In a sub-micro servo this gear takes the drive from the motor's pinion and passes it on, slower. 200,000 are needed a year. Heights are from the pad it turns on.

- Fixed steel pin, 0.8 mm; the pad round it is 1.8 mm across.
- Driven by: 8 teeth, module 0.125, 25 degrees, tip radius 0.66 mm, axis 3.25 mm away, teeth from -0.2 to 0.8 mm. Ratio 8:45.
- Drives: 35 teeth, module 0.18, 20 degrees, tip radius 3.20 mm, axis 4 mm away on the other side, teeth from 0.9 to 1.9 mm. Ratio 10:35.
- Another gear on the same pin stands on this one's top at 2.1 mm.
- Room round the lower teeth: radius 2.95 mm.
- 2.6 mN·m, 5,850 rpm, greased; room air makes plastics swell.

The two ratios fix 45 teeth below and 10 above, so this is a wheel with a pinion standing on it, in one piece. I mould it round a core pin, which makes bore and teeth concentric from the same tool.

The wheel is 0.7 mm thick and 5.68 mm across, which keeps it 0.11 mm off the wall. The pinion rises from there to 2.1 mm and carries the pin's next gear on its end.

Upper teeth see about 2.6 / 0.85 mm = 3 N, so plain PA6 is strong enough, with 0.33 mm of rim between their roots and the bore. The bore has 0.02 mm of play on the pin. Backlash of 0.04 and 0.035 mm leaves room for swelling, which is greatest in unfilled polyamide.

The gate sits in a 0.1 mm deep well, 1.7 mm off axis, so its mark clears the pad.

CAD program (CadQuery, mm):

```python
"""First gear."""

from math import acos, atan2, cos, degrees, hypot, pi, radians, sin, sqrt, tan
import cadquery as cq

BOTTOM_H, MIDDLE_H = 6.7, 8.5
SEAM = BOTTOM_H + MIDDLE_H
WELL_DEPTH = 3.05
DECK = SEAM - WELL_DEPTH
FIT = 0.05  # a side, the lead-in at the foot of the bore
LEAD_IN = 0.15


class Stage:
    def __init__(self, module, pinion, wheel, centres, pressure_angle, shift, pinion_addendum, wheel_addendum, backlash):
        self.module = module
        self.pinion = pinion
        self.wheel = wheel
        self.centres = centres
        self.pressure_angle = pressure_angle
        self.shift = shift
        self.pinion_addendum = pinion_addendum
        self.wheel_addendum = wheel_addendum
        self.backlash = backlash


STAGE_1 = Stage(0.125, 8, 45, 3.25, 25, 0.55, 0.75, 1.25, 0.04)
STAGE_2 = Stage(0.18, 10, 35, 4, 20, 0.3, 1, 0.85, 0.035)
TIP_CLEARANCE = 0.06
FLANK_RUN_OUT = 0.2  # modules of roll by which the involute goes on below the mate's reach
RUN_PLAY = 0.02
WHEEL_GAP = 0.2
PAD_H = 0.15
FACE_1 = 0.7
FACE_2 = 1
GATE_AT = 1.7  # from the axis; the gate lies in a well, clear of what runs past it
GATE_WELL_D = 0.7
GATE_WELL_DEPTH = 0.1
LEVEL_1 = DECK + PAD_H
LEVEL_2 = LEVEL_1 + FACE_1 + WHEEL_GAP
LEVEL_3 = LEVEL_2 + FACE_2 + WHEEL_GAP
PIN_B_D = 0.8


def polar(radius, angle):
    return radius * cos(angle), radius * sin(angle)


def lead_in(diameter, size=LEAD_IN):
    """Countersinks the mouth of a hole that opens downward."""
    return cq.Solid.makeCone(diameter / 2 + size, diameter / 2, size)


def gate_well():
    """Sinks the well round a pin gate into a face that looks downward."""
    return cq.Solid.makeCone(GATE_WELL_D / 2, GATE_WELL_D / 2 - GATE_WELL_DEPTH, GATE_WELL_DEPTH)


def involute(angle):
    return tan(angle) - angle


def gears_of(stage):
    """Teeth, shift, base radius and tip radius of the pinion and of the wheel, which takes the shift that the centre distance leaves."""
    alpha, teeth = radians(stage.pressure_angle), stage.pinion + stage.wheel
    working = acos(stage.module * teeth / 2 * cos(alpha) / stage.centres)
    wheel_shift = (involute(working) - involute(alpha)) * teeth / (2 * tan(alpha)) - stage.shift
    return [(count, shift, stage.module * count / 2 * cos(alpha), stage.module * (count / 2 + shift + addendum))
            for count, shift, addendum in ((stage.pinion, stage.shift, stage.pinion_addendum), (stage.wheel, wheel_shift, stage.wheel_addendum))]


def gear_outline(stage, gear, mate):
    """Involute spur teeth, the first one centred on +x; each root leaves its flanks on their tangents, outside the path of the mate's tips."""
    (teeth, shift, base_r, tip_r), (*_, mate_base_r, mate_tip_r) = gear, mate
    alpha, step = radians(stage.pressure_angle), 2 * pi / teeth
    root_r = stage.centres - mate_tip_r - TIP_CLEARANCE
    first_contact = sqrt(stage.centres ** 2 - (base_r + mate_base_r) ** 2) - sqrt(mate_tip_r ** 2 - mate_base_r ** 2)
    foot_roll, tip_roll = max(0, first_contact - FLANK_RUN_OUT * stage.module), sqrt(tip_r ** 2 - base_r ** 2)

    def half_gap(roll):
        return (pi / 2 - 2 * shift * tan(alpha) + stage.backlash / 2 / stage.module) / teeth - involute(alpha) + involute(atan2(roll, base_r))

    rolls = [foot_roll + (tip_roll - foot_roll) * sqrt(k / 4) for k in range(5)]
    foot_x, foot_y = polar(hypot(base_r, foot_roll), half_gap(foot_roll))
    corner_y = foot_y - (foot_x - root_r) * tan(half_gap(foot_roll) + atan2(foot_roll, base_r))

    def flank(side):
        return cq.Edge.makeSpline([cq.Vector(*polar(hypot(base_r, roll), side * half_gap(roll))) for roll in rolls])

    def root(side):
        return cq.Edge.makeBezier([cq.Vector(foot_x, side * foot_y), cq.Vector(root_r, side * corner_y), cq.Vector(root_r, 0)])

    tip = cq.Edge.makeLine(cq.Vector(*polar(tip_r, half_gap(tip_roll))), cq.Vector(*polar(tip_r, step - half_gap(tip_roll))))
    gap = [flank(-1), root(-1), root(1), flank(1), tip]
    turns = [cq.Location(cq.Vector(), cq.Vector(0, 0, 1), degrees(step * (k + 0.5))) for k in range(teeth)]
    outline = cq.Wire.assembleEdges([edge.moved(turn) for turn in turns for edge in gap])
    return cq.Sketch().face(outline).clean()


def pinion_outline(stage):
    return gear_outline(stage, *gears_of(stage))


def wheel_outline(stage):
    return gear_outline(stage, *reversed(gears_of(stage)))


wheel_stage = STAGE_1
face = FACE_1
pinion_stage = STAGE_2
height = LEVEL_3 - LEVEL_1
pin_d = PIN_B_D

bore = pin_d + RUN_PLAY
pinion = cq.Workplane("XY", origin=(0, 0, face)).placeSketch(pinion_outline(pinion_stage)).extrude(height - face)
gear = (
    cq.Workplane("XY")
    .placeSketch(wheel_outline(wheel_stage))
    .extrude(face)
    .union(pinion)
    .faces(">Z")
    .workplane(origin=(0, 0, height))
    .hole(bore)
    .cut(cq.Workplane(obj=lead_in(bore, FIT)))
    .cut(cq.Workplane(obj=gate_well()).translate((-GATE_AT, 0, 0)))
)

result = gear
```
